A ten-pole servo rotor carries its magnets in two rows, one behind the other, and each row needs a core under it. The core conducts flux between neighbouring magnets and passes torque to the shaft.

- Each row is 23 mm long. Two cores per motor make 40,000 a year.
- Shaft seat 26.02 mm across. One key, 4 wide and standing 1.5 proud, reaches 10 mm into each core from where the two meet.
- Ten magnets per core, each 10 wide, 22.8 long and 3 thick at the crown, with a back of 19.2 mm radius. They are bonded on and must be spaced without a separate jig.
- To reduce cogging, the two rows must stand 3° apart round the shaft.
- Peak torque 3.6 N m per core; up to 4500 r/min, so balance matters.

Flux in a rotor core is nearly steady, so it needs no thin sheets. At 40,000 a year a sintered steel piece gets its ribs and keyway straight from the die, and only the bore is finished by turning.

Ten ribs, 1.5 wide and 0.7 high, stand between the magnets. The space there is 1.95 mm at the root, so each magnet has about 0.2 mm of play a side. The poles sit 1.5° beside the keyway. Turned end for end, the same core gives -1.5°, so one die makes both rows. Both ends of the bore are chamfered, because either may go on first.

The 26 mm bore grips the shaft by only 0.02 mm, to spare the keyway's corners. The key takes 3.6 / 0.013 = 277 N. The keyway runs right through, but the key fills only part of it. A slot 3.2 wide and 1.5 deep opposite offsets the missing metal.

The part in OpenSCAD (millimetres):

```openscad
// Rotor core.

$fn = 192;

LEAD_IN = 0.4;
SHEETS = 92;
SHEET = 0.5;
STACK = SHEETS * SHEET;
POLES = 10;
SKEW = 3;
CORE_D = 38.4;
CORE_BORE = 26;
CORE_LONG = STACK / 2;
CORE_RIB = [1.5, 0.7];  // width and height, between two magnets
KEY = 4;
KEY_IN_HUB = 1.8;
COUNTER_SLOT = [3.2, 1.5];  // width and depth; it balances the empty length of the cores' keyway
eps = 0.01;

module rounded_rectangle(length, width, r) {
    offset(r = r)
        square([length - 2 * r, width - 2 * r], center = true);
}

// The poles stand half the skew beside the keyway, so a core that is turned over gives the second row.
module core_outline() {
    circle(d = CORE_D);
    for (i = [0 : POLES - 1])
        rotate(SKEW / 2 + 180 / POLES + i * 360 / POLES)
            translate([CORE_D / 2, 0])
                rounded_rectangle(2 * CORE_RIB[1], CORE_RIB[0], 0.3);
}

module core_hole(bore) {
    key_long = CORE_BORE / 2 + KEY_IN_HUB;
    counter_long = CORE_BORE / 2 + COUNTER_SLOT[1];

    circle(d = bore);
    translate([key_long / 2, 0])
        rounded_rectangle(key_long, KEY + 0.1, 0.3);
    translate([-counter_long / 2, 0])
        rounded_rectangle(counter_long, COUNTER_SLOT[0], 0.3);
}

module lead_in() {
    translate([0, 0, -eps])
        cylinder(r1 = CORE_BORE / 2 + LEAD_IN + eps, r2 = CORE_BORE / 2 - eps, h = LEAD_IN + 2 * eps);
}

module core() {
    difference() {
        linear_extrude(CORE_LONG)
            difference() {
                core_outline();
                core_hole(CORE_BORE);
            }
        lead_in();
        translate([0, 0, CORE_LONG])
            mirror([0, 0, 1])
                lead_in();
    }
}

core();
```
